- Job: a raised ornament that gives the back of a toy bee its armoured look.
- Datum: x = 0 in the middle, y toward the tail, z = 0 at the floor.
- It sits on an arched plastic back. Crown height: 69 at y = 42, 75 at y = 55, 78 at y = 67 and 78.5 at y = 79. The ridges beside the crown lie at (x, z) = (22.5, 67), (26, 72), (27, 75) and (27, 75.5).
- The back has two 2.1 mm holes at x = 0, y = 62 and 68, through a 1.5 mm wall.
- Keep off the back's own ornaments, ahead of y = 40 and behind y = 86.
- Nothing may stand higher than z = 100.
- A child may push it with 5 N from any side. Indoor use.
- It must contrast with the black back.
- 100,000 a year.

The ornament carries only a hand's push, so looks and a clean seat decide its shape. At 100,000 a year it is moulded in ABS, which takes paint and glue well, and painted gold before it is fitted.

A band 1.15 mm thick follows the back with 0.05 mm left for glue. Behind it rises a block with sloping sides, to z = 83.3. The block is hollow from below, with walls of about 1.5 mm, so thick plastic doesn't sink and spoil the painted faces. The pegs' stems inside it are crosses of 0.9 mm ribs for the same reason: solid stems would be 3.6 mm thick where they meet the 1.5 mm roof, and would leave sink marks on the top. Below the back's surface the same crosses run on as the pegs, trimmed to a 2.0 mm circle, and thin to 0.6 mm at their ends. Fully round pegs would stand out between the ribs under the closed roof, and catch in the mould. Three rings on the band stand 0.5 mm proud; a notch with a small key breaks the rear slope.

Two 2.0 mm pegs enter the holes and set the crest while the glue dries. They are only 6 mm apart, so their play allows about 1 degree of turn, or 0.5 mm at the band's corners. The arched seat helps to centre it. All slopes, ribs and pegs release along one direction, so the mould needs no slides. For this the small key starts at z = 80, inside the rear slope: from z = 80.5 its foot would overhang the slope by 0.2 mm and catch in the mould.

The part in CadQuery (millimetres):

```python
"""Crest."""

from math import copysign, radians, tan
import cadquery as cq

WALL = 1.5
DRAFT = 1.0
RELIEF = 0.5
GLUE_GAP = 0.05
SEAM = 16.0
PEG_D = 2.0
ABDOMEN = [
    (30.6, 23.5, (22, 50), (20, 53), (17.5, 55.5), 56.5),
    (42, 36.5, (34, 54), (27, 59), (22.5, 67), 69),
    (55, 41, (38.5, 56.5), (30.5, 62.5), (26, 72), 75),
    (67, 43, (41, 58), (32, 64.5), (27, 75), 78),
    (79, 43.5, (41.5, 57.5), (32, 64), (27, 75.5), 78.5),
    (91, 42, (39.5, 54), (31.5, 59.5), (26.5, 72), 75.5),
    (101, 39.5, (37.5, 50), (30.5, 55.5), (26, 67.5), 71.5),
    (112, 36.5, (35, 45.5), (29, 50.5), (24.5, 61.5), 66),
    (122, 33, (32, 41), (27, 46.5), (22.5, 54.5), 59.5),
    (133, 28, (27, 36), (24, 41.5), (20.5, 46.5), 50.5),
    (136.5, 18.5, (17.8, 36), (16, 41), (14, 45.5), 47.8),
    (138.5, 7, (6.5, 36), (6, 41), (5.5, 45.5), 46),
]
RING_D = 9.6
RING_W = 0.9
RING_BAND = [(21.5, 42.6), (24.5, 54.5), (-24.5, 54.5), (-21.5, 42.6)]
CREST_BASE = [(18.5, 52.5, 73), (15.5, 83, 74)]  # front and rear corner
CREST_TOP = [(10, 58, 82.3), (8.6, 72, 83.3)]
CREST_RINGS, CREST_RING_Y, TRIM = (-14.5, 0, 14.5), 48, 1.2
CREST_PEGS = (62, 68)


def both_sides(half):
    """A full outline from its +x half."""
    return half + [(-x, y) for x, y in reversed(half) if x]


def grown(points, by):
    """A polygon moved outward by that much."""
    ring = list(zip(points[-1:] + points[:-1], points, points[1:] + points[:1]))
    turn = copysign(1, sum(p[0] * q[1] - p[1] * q[0] for _, p, q in ring))
    out = []
    for a, p, b in ring:
        m, n = (cq.Vector(v[1] - u[1], u[0] - v[0]).normalized() * turn for u, v in ((a, p), (p, b)))
        step = (m + n) * (by / (1 + m.dot(n)))
        out.append((p[0] + step.x, p[1] + step.y))
    return out


def prism(points, base, tip, draft):
    """An outline extruded from one level to another; it narrows toward the tip by the draft."""
    lean = abs(tip - base) * tan(radians(draft))
    return (
        cq.Workplane("XY", origin=(0, 0, base))
        .polyline(points).close()
        .workplane(offset=tip - base)
        .polyline(grown(points, -lean)).close()
        .loft(ruled=True)
    )


def block(xs, ys, zs, draft):
    return prism([(xs[0], ys[0]), (xs[1], ys[0]), (xs[1], ys[1]), (xs[0], ys[1])], *zs, draft)


def mitre(before, here, after):
    """How a corner of a profile (along, size) moves for each mm that the surface grows."""
    m, n = (cq.Vector(u[1] - v[1], v[0] - u[0]).normalized() for u, v in ((before, here), (here, after)))
    return (m + n) * (1 / (1 + m.dot(n)))


def arch(half, crown, y):
    """A section across y: straight facets up each side, and an arc over the crown."""
    line = [cq.Vector(-x, y, z) for x, z in reversed(half)] + [cq.Vector(x, y, z) for x, z in half]
    facets = [cq.Edge.makeLine(a, b) for a, b in zip(line, line[1:])]
    return cq.Wire.assembleEdges(facets + [cq.Edge.makeThreePointArc(line[-1], cq.Vector(0, y, crown), line[0])])


def grown_arch(half, crown, by, foot):
    """The facets and crown of a section, moved outward, and carried down to the foot."""
    points = grown(both_sides(half + [(0, crown)]), by)[:len(half)]
    (x0, z0), (x1, z1) = points[:2]
    return [(x0 + (x1 - x0) * (foot - z0) / (z1 - z0), foot)] + points[1:], crown + by


def abdomen_body(grow):
    """The abdomen between its front and tail caps, which lie clear of the crest."""
    profile = [(r[0], r[5]) for r in ABDOMEN]
    sections = []
    for k in range(1, len(ABDOMEN) - 2):
        y, width, *corners, crown = ABDOMEN[k]
        move = mitre(*profile[k - 1:k + 2]) * grow
        half, crown = grown_arch([(width, SEAM), *corners], crown, move.y, SEAM - 1 - grow)
        sections.append(arch(half, crown, y + move.x))
    return cq.Workplane(obj=cq.Solid.makeLoft(sections))


def crest_body(inset=0.0):
    rings = []
    for (xf, yf, zf), (xr, yr, zr) in (CREST_BASE, CREST_TOP):
        side, drop = (1.35 * inset, 0) if not rings else (0.45 * inset, inset)
        corners = [
            (xf - side, yf + side, zf - drop),
            (xr - side, yr - side, zr - drop),
            (side - xr, yr - side, zr - drop),
            (side - xf, yf + side, zf - drop),
        ]
        rings.append(cq.Wire.makePolygon([cq.Vector(*c) for c in corners], close=True))
    return cq.Workplane(obj=cq.Solid.makeLoft(rings, True))


crest = prism(RING_BAND, 62, 82, DRAFT).intersect(abdomen_body(TRIM))
crest = crest.union(crest_body())
rings = (
    cq.Workplane("XY", origin=(0, 0, 66))
    .pushPoints([(x, CREST_RING_Y) for x in CREST_RINGS])
    .circle(RING_D / 2)
    .circle(RING_D / 2 - RING_W)
    .extrude(14)
)
crest = crest.union(rings.intersect(abdomen_body(TRIM + RELIEF)))

# Notch in the rear slope, with its small key
crest = crest.cut(block((-3.6, 3.6), (72.5, 86), (84, 81.2), 3))
crest = crest.union(block((-2, 2), (72, 75.5), (80, 82.2), 5))  # its foot lies inside the slope

# Hollow, but for the pegs' stems: crosses of thin ribs, which leave no sink marks on the top
hollow = crest_body(WALL).cut(block((-5, 5), (70.5, 86), (86, 79.8), 3))
for y in CREST_PEGS:
    for a, b in ((1.6, 0.45), (0.45, 1.6)):
        hollow = hollow.cut(block((-a, a), (y - b, y + b), (82, 74), DRAFT))
crest = crest.cut(hollow)

# The seat on the back; its round holes spare the crosses' ends, which are the pegs
pegs = (
    cq.Workplane("XY", origin=(0, 0, 74.5))
    .pushPoints([(0, y) for y in CREST_PEGS])
    .circle(PEG_D / 2)
    .extrude(5.5)
)
crest = crest.cut(abdomen_body(GLUE_GAP).cut(pegs))

result = crest
```
